Inside a length of box section, 104 mm long with 19 mm of clear width and 3 mm walls, something must take two M8 screws that come through the wall, because no spanner fits in there. From the middle of the wall's inner face the screws stand at 34 mm to either side and reach 10 mm or more past it. Two 4 mm pins at 18 mm to either side pass through the same wall and keep the piece in line when the screws are out; in the lower pieces they also locate the box section on a deck. The joint carries a tilting scanner head and pulls each screw with up to 200 N beyond its preload. There are four in a rover, 12 a year.

A single bar with both threads can't turn and needs no holding, unlike two loose nuts. I saw it from 6061-T6 flat, 88 x 16 x 10 mm, and tap it in a jig.

- **10 mm thick:** eight turns of M8, all within the screws' reach.
- **16 mm wide:** 4 mm of metal beside each thread, and 1.5 mm free on each side in the box section.
- **88 mm long:** 6 mm of metal beyond each thread, with both ends 8 mm inside the box section.

The 4 mm pin holes are drilled and reamed last, through wall and bar together while the screws hold them. They then line up without close tolerances on either piece, but each bar has to stay with its own box section.

The part in build123d (millimetres):

```python
"""Nut bar. It is screwed into its upright while the dowel holes are drilled and reamed through both, and stays with that upright."""

from build123d import *

CUT = Mode.SUBTRACT
PILLOW_SPAN = 68
NUT_BAR = (88, 16, 10)  # inside the uprights, where no spanner fits
DOWEL_D = 4
DOWEL_SPAN = 36


def bosses(points, d, start, end, plane=Plane.XY, mode=Mode.ADD):
    """Cylinders at points of a plane, from start to end along its normal."""
    with Locations(*[plane.location * Pos(x, y, (start + end) / 2) for x, y in points]):
        Cylinder(d / 2, abs(end - start), mode=mode)


def holes(points, d, start=-500, end=500, plane=Plane.XY):
    bosses(points, d, start, end, plane, CUT)


def prism(sketch, start, end, plane=Plane.XY, mode=Mode.ADD):
    """A sketch extruded from start to end along the plane's normal."""
    return extrude(plane.offset(start) * sketch, end - start, dir=plane.z_dir, mode=mode)


def outline(points, r=0):
    with BuildSketch(mode=Mode.PRIVATE) as sketch:
        Polygon(*points, align=None)
        if r:
            fillet(sketch.vertices(), r)
    return sketch.sketch


def rectangle(w, h, r=0, x=0, y=0):
    return outline([(x - w / 2, y - h / 2), (x + w / 2, y - h / 2), (x + w / 2, y + h / 2), (x - w / 2, y + h / 2)], r)


UPRIGHT_HOLES = [(s * PILLOW_SPAN / 2, 0) for s in (-1, 1)]
DOWEL_HOLES = [(s * DOWEL_SPAN / 2, 0) for s in (-1, 1)]

with BuildPart() as bar:
    prism(rectangle(*NUT_BAR[:2]), 0, NUT_BAR[2])
    holes(UPRIGHT_HOLES, 8)
    holes(DOWEL_HOLES, DOWEL_D)

result = bar.part
```
